Please design the floor of a wheelchair carer's joystick box. It closes the case and carries the whole box on the chair's bracket. Sizes are in mm from the centre of its underside, z up.

- Bracket: flat plate 50 square, four M5 screws on a centred 30 square.
- Case: joint at z 5, outline 65.6 × 117.1, R5.8. Its tongue is 1.2 wide, centred 1.9 inside the outline, and ends at z 3.9. Its 6.8 posts at (±24.5, ±50.25) end at z 26 and take 2.9 × 13 tapping screws from below, each with a 3 × 1 O-ring.
- Gasket: 1.8 cord under the tongue.
- Joystick: a 42 diameter cup at (0, −27.5), underside at z 13.9.
- Air: a stick-on membrane vent, 10.2 × 0.3, must stay open to the outside.

The stick brings 100 N sideways at z 81.5, or 200 N down. Outdoors, IP44, −25 to 50 °C; 5,000 a year.

The bracket threads see the worst of it: a diagonal push of 100 N at 81.5 mm, over the 42.4 mm between opposite corners, puts 192 N on one. Brass M5 inserts, heat-set in blind bosses, take that without letting water through. The bosses end at z 12, 1.9 mm under the joystick's cup.

I mould the base in PC-ABS with a 2.5 mm floor. The gasket lies in a groove 2.2 mm wide and 2.5 mm deep, where the tongue leaves it 1.4 mm of height. Hollow posts rise to z 26 and meet the case's, which sets that squeeze. Their wells are cored from below for the screw heads, and a 0.75 mm deep seat on top squeezes each O-ring by a quarter.

Ribs up to z 24 run between the posts along the long sides and hold the rim on the gasket between screws; lower ones tie in the insert bosses.

The 4 mm vent hole sits at y 38, 11 mm clear of the bracket plate, under a shallow seat for the membrane.

CAD program (FreeCAD, mm):

```python
"""Base."""

import FreeCAD as App
import Part
from FreeCAD import Vector
from math import radians, tan

WIDTH = 63
LENGTH = 114.5
CORNER = 4.5
HEIGHT, SPLIT, WALL, DRAFT = 42, 5, 2.5, 2
FLARE = (HEIGHT - SPLIT) * tan(radians(DRAFT))
SEAL_INSET = 2.1
GROOVE_W = 2.2
LIP_W = 1.2
RIB_W, RIB_HIGH, RIB_LOW, RIB_FLOOR = 1.3, 24, 15, 11
POST_X = WIDTH / 2 - 7
POST_Y = LENGTH / 2 - 7
POST_Z = 26
WELL_D = 6.4
WELL_OUT = 10
POSTS = [(i * POST_X, j * POST_Y) for i in (-1, 1) for j in (-1, 1)]
INSERT_D = 6.4
INSERT_L = 8
BRACKET = 30  # the square of four M5 screws for the chair's bracket
INSERTS = [(i * BRACKET / 2, j * BRACKET / 2) for i in (-1, 1) for j in (-1, 1)]
SEAL_BORE, SEAL_CORD = 3, 1  # O-rings round the case screws
VENT_Y, VENT_HOLE, VENT_D, VENT_T = 38, 4, 10.2, 0.3  # a membrane vent in the floor, clear of the bracket
CLEAR = 3.2
PIN_DRAFT = 0.6
PLAY = 0.2


def rounded(width, length, radius, z):
    """A rectangle with round corners."""
    x, y = width / 2 - radius, length / 2 - radius
    arcs = [
        Part.makeCircle(radius, Vector(cx, cy, z), Vector(0, 0, 1), angle, angle + 90)
        for cx, cy, angle in [(x, y, 0), (-x, y, 90), (-x, -y, 180), (x, -y, 270)]
    ]
    edges = []
    for i, arc in enumerate(arcs):
        edges += [Part.makeLine(arcs[i - 1].Vertexes[1].Point, arc.Vertexes[0].Point), arc]
    return Part.Wire(edges)


def outline(inset=0.0, z=SPLIT):
    """The plan of the case at the joint with the base."""
    grow = FLARE - inset
    return rounded(WIDTH + 2 * grow, LENGTH + 2 * grow, CORNER + grow, z)


def band(inset, width, depth):
    """A strip that runs round the rim, down from the joint."""
    outer = Part.Face(outline(inset - width / 2)).extrude(Vector(0, 0, -depth))
    inner = Part.Face(outline(inset + width / 2)).extrude(Vector(0, 0, -depth))
    return outer.cut(inner)


def pegs(places, d, start, end, taper=0.0):
    """Round bosses or holes from one height to another: d across at the first, narrowing by the taper."""
    length = abs(end - start)
    far = d / 2 - length * tan(radians(taper))
    foot, way = Vector(0, 0, start), Vector(0, 0, end - start)
    if taper:
        peg = Part.makeCone(d / 2, far, length, foot, way)
    else:
        peg = Part.makeCylinder(d / 2, length, foot, way)
    return [peg.translated(Vector(x, y, 0)) for x, y in places]


def rib(width, length, top):
    """A rib that stands on the floor, wider at its foot by the draft."""
    x, y = width / 2, length / 2
    grow = (top - WALL) * tan(radians(PIN_DRAFT))
    wedge = Part.makeWedge(-x - grow, WALL, -y - grow, -y, -x, x + grow, top, y + grow, y, x)
    return wedge.rotated(Vector(0, 0, 0), Vector(1, 0, 0), 90)


def is_root(edge, z, radius):
    """Whether a boss of this radius meets a face at this edge."""
    curve = edge.Curve
    return isinstance(curve, Part.Circle) and abs(curve.Center.z - z) < 0.01 and abs(curve.Radius - radius) < 0.01


base = Part.makeLoft([outline(SPLIT * tan(radians(DRAFT)), 0), outline()], True, True)
base = base.makeFillet(1.5, [edge for edge in base.Edges if edge.BoundBox.ZMax < 0.01])

inset = SEAL_INSET + GROOVE_W / 2 + LIP_W - FLARE
narrow = (SPLIT - WALL) * tan(radians(DRAFT))
cavity = Part.makeLoft(
    [
        rounded(WIDTH - 2 * (inset + narrow), LENGTH - 2 * (inset + narrow), 8 - narrow, WALL),
        rounded(WIDTH - 2 * inset, LENGTH - 2 * inset, 8, SPLIT),
    ],
    True,
    True,
).cut(pegs(POSTS, WELL_OUT + 2 * 0.3, SPLIT, WALL, -DRAFT))
base = base.cut(cavity).cut(band(SEAL_INSET, GROOVE_W, SPLIT - WALL))

base = base.fuse(pegs(POSTS, WELL_OUT, SPLIT, POST_Z, 0.75))
base = base.fuse(pegs(INSERTS, 2 * INSERT_D, WALL, INSERT_L + 1.5 + WALL, 1))
base = base.makeFillet(1, [edge for edge in base.Edges if is_root(edge, WALL, INSERT_D)])

# Ribs keep the rim on the gasket between the screws, and lead the bracket's load to them
for top, spots, size in [
    (RIB_HIGH, [(-POST_X, 0), (POST_X, 0)], (RIB_W, 2 * POST_Y)),
    (RIB_LOW, [(0, -POST_Y), (0, POST_Y)], (2 * POST_X, RIB_W)),
    (RIB_HIGH - 1, [(0, BRACKET / 2)], (2 * POST_X, RIB_W)),
    (RIB_FLOOR, [(0, -BRACKET / 2)], (2 * POST_X, RIB_W)),
    (RIB_FLOOR, [(-BRACKET / 2, 0), (BRACKET / 2, 0)], (RIB_W, BRACKET)),
]:
    base = base.fuse([rib(*size, top).translated(Vector(x, y, 0)) for x, y in spots])

base = base.cut(pegs(POSTS, WELL_D, 0, POST_Z - WALL, PIN_DRAFT))
base = base.cut(pegs(POSTS, CLEAR, 0, POST_Z))
base = base.cut(pegs(POSTS, SEAL_BORE + 2.4 * SEAL_CORD, POST_Z, POST_Z - 0.75 * SEAL_CORD))
base = base.cut(pegs(INSERTS, INSERT_D, 0, INSERT_L + 1.5, PIN_DRAFT))
# The box breathes here, so that cold doesn't suck the joystick's rubber boot onto the spring inside it, nor heat blow it up
base = base.cut(pegs([(0, VENT_Y)], VENT_HOLE, 0, WALL, DRAFT))
base = base.cut(pegs([(0, VENT_Y)], VENT_D + 4 * PLAY, WALL, WALL - VENT_T, DRAFT))

result = base.removeSplitter()
Part.show(result)
```
